Filler wire of 0.8 to 1.6 mm leaves the guide of a laser welding head through this tip, which steers it towards the weld amid heat and spatter. The tip is clamped against the flat end of a guide tube with a 3 mm bore by a nut: counted from the nut's inner shoulder, a 4.3 mm hole leads 3.5 mm forward to the outside, and backward there is a 7 mm bore for 1.5 mm, followed by the M8 × 1 thread that draws the tube up. Wire must thread through from behind without catching, the tip must come out for replacement, and the yearly quantity is 1,500.

The tip must pass the thickest wire and let every size find its way in. The bore is 1.8 mm, which leaves 0.2 mm of play for 1.6 mm wire. I accept that 0.8 mm wire has 1 mm.

At the back the bore opens to a 3.2 mm funnel. That is wider than the tube's 3 mm bore, so the wire's end meets no step.

A flange, 6.6 mm across, passes the nut's 7 mm bore and is trapped between nut and tube. It is 3 mm long. Since the nut's thread starts 1.5 mm from its shoulder, a flange of only 1 mm would leave the tube unable to reach and clamp it.

The shank is 4.2 mm where it passes the nut, and slims to 3.4 mm at the front, which leaves a wall of 0.8 mm round the wire. It stands 11 mm out of the nut.

Brass C360 turns and drills cleanly at this small bore and carries heat back into the guide. It is nickel-plated.

CAD program (CadQuery, mm):

```python
"""Wire tip."""

import cadquery as cq

TIP_L = 17.5
TIP_FLANGE = 3

# (x, diameter), from front to back
OUTSIDE = [(0, 2.9), (0.3, 3.4), (5, 3.4), (7, 4.2), (TIP_L - TIP_FLANGE, 4.2), (TIP_L - TIP_FLANGE, 6.6), (TIP_L, 6.6)]
INSIDE = [(0, 1.8), (TIP_L - 0.7, 1.8), (TIP_L, 3.2)]


def spin(points):
    """Revolves (x, diameter) points about the x axis."""
    return (
        cq.Workplane("XY")
        .polyline([(x, d / 2) for x, d in points])
        .close()
        .revolve(360, (0, 0, 0), (1, 0, 0))
    )


result = spin(OUTSIDE + INSIDE[::-1])
```
